- A hand pull for the left-hand door of a fryer cabinet, used with wet or greasy fingers.
- Datum: the door's upper free corner, on its outer face. The door is 388 mm wide and flat there, in 1.2 mm stainless sheet. Its hinge is at the far edge.
- A magnetic catch holds the door with 40 N. At the pull that takes about 42 N, straight outward.
- The cabinet front above the door stands 25 mm proud of the door's face. The pull must not stand out further, and must not rise above the door.
- A second door meets this one at the free edge, so nothing may cross it.
- Hot oil splashes, steam and daily degreasing.
- Yearly need: 100.

Fingers should hook in from below, and oil should run off, so the pull is a sloping lip with no pocket. It is folded from 1.2 mm 304 sheet, which welds to the door without a change of metal.

A 16 mm upright flange lies on the door's face, 3 mm below its top. From there the lip slopes down and out until it is 22 mm off the door. The lower edge is hemmed onto the lip's outer face and pressed flat. An open, round hem toward the door, on a lip 20 mm out, would hold oil, and its cut edge would stand only 10 mm off the door, where a fingertip, about 16 mm thick, cannot hook in and meets that edge. With the flat hem outside, fingers have 21 mm at the fold, and the pull stands 24 mm off the door, inside the 25 mm allowed. The hem's seam is welded shut, at both ends too, and dressed smooth to a slope, so that oil runs over it.

The pull is 150 mm long, enough for a hand. With 42 N at the lip's edge, 36 mm below the bend, the stress is 42 x 36 / (150 x 1.2² / 6) = 42 MPa.

It starts 3 mm from the door's free edge. At the hinge end the lip is cut back on a slant to 135 mm.

CAD program (build123d, mm):

```python
"""Left fryer pull. hand is -1 on the left door and 1 on the right.
The origin is the flange's upper corner at the door's free edge, 3 in and 3 down from the door's own corner; y points into the door, z up."""

import math
from types import SimpleNamespace as Sizes
from build123d import *

SHEET = 1.2
HEM = Sizes(leg=9, round=1.1)  # length of the hem, and radius of the two corners of its flat fold
CUT = Mode.SUBTRACT


def spot(axis, point, along):
    """A point of an outline drawn across axis: (y, z), (x, z) or (x, y)."""
    u, v = point[:2]
    return Vector(*{"x": (along, u, v), "y": (u, along, v), "z": (u, v, along)}[axis])


def profile(axis, points, span, mode=Mode.ADD):
    """A closed outline, extruded along axis; a third number rounds that corner."""
    face = Face(Wire.make_polygon([spot(axis, p, span[0]) for p in points]))
    for p in points:
        if len(p) > 2:
            face = face.fillet_2d(p[2], [face.vertices().sort_by_distance(spot(axis, p, span[0]))[0]])
    extrude(face, amount=span[1] - span[0], dir=spot(axis, (0, 0), 1), mode=mode)


def folded(axis, line, span, t=None, bend=1):
    """Sheet bent along an open line, which is the outside of its first bend. bend is the inside radius, in thicknesses."""
    t = t or SHEET
    points = [Vector(*p) for p in line]
    ways = [(b - a).normalized() for a, b in zip(points, points[1:])]
    turns = [math.copysign(1, a.cross(b).Z) for a, b in zip(ways, ways[1:])]
    inward = [Vector(-w.Y, w.X) * turns[0] for w in ways]
    near, far = [], []
    for k, p in enumerate(points):
        a, b = inward[max(k - 1, 0)], inward[min(k, len(ways) - 1)]
        q = p + (a + b) * (t / (1 + a.dot(b)))
        radii = (((bend + 1) * t,), (bend * t,))[::int(turns[k - 1] * turns[0])] if 0 < k < len(ways) else ((), ())
        near.append((p.X, p.Y, *radii[0]))
        far.append((q.X, q.Y, *radii[1]))
    profile(axis, near + far[::-1], span)


def hemmed(axis, line, span):
    """Folded sheet whose last edge is turned back onto the lip's outer face and pressed flat.
    The hem's seam is welded shut, so it is drawn solid, with the dressed weld as a slope."""
    end, thick = Vector(*line[-1]), 2 * SHEET
    onward = (end - Vector(*line[-2])).normalized()
    out = Vector(onward.Y, -onward.X) * thick
    top = end - onward * HEM.leg
    root, edge, crest = top - onward * thick, end + out, top + out
    folded(axis, [*line[:-1], (top.X, top.Y)], span)
    profile(axis, [(root.X, root.Y), (end.X, end.Y, HEM.round), (edge.X, edge.Y, HEM.round), (crest.X, crest.Y)], span)


hand = -1

with BuildPart() as pull:
    hemmed("x", [(0, 0), (0, -16), (-22, -52)], (0, 150))
    with BuildSketch(Plane((0, 0, -16), x_dir=(1, 0, 0), z_dir=(0, -36, 22))):
        Polygon((151, -2), (135, -38), (135, -45), (151, -45), align=None)
    extrude(amount=8, both=True, mode=CUT)
    if hand < 0:
        mirror(about=Plane.YZ, mode=Mode.REPLACE)

result = pull.part
```
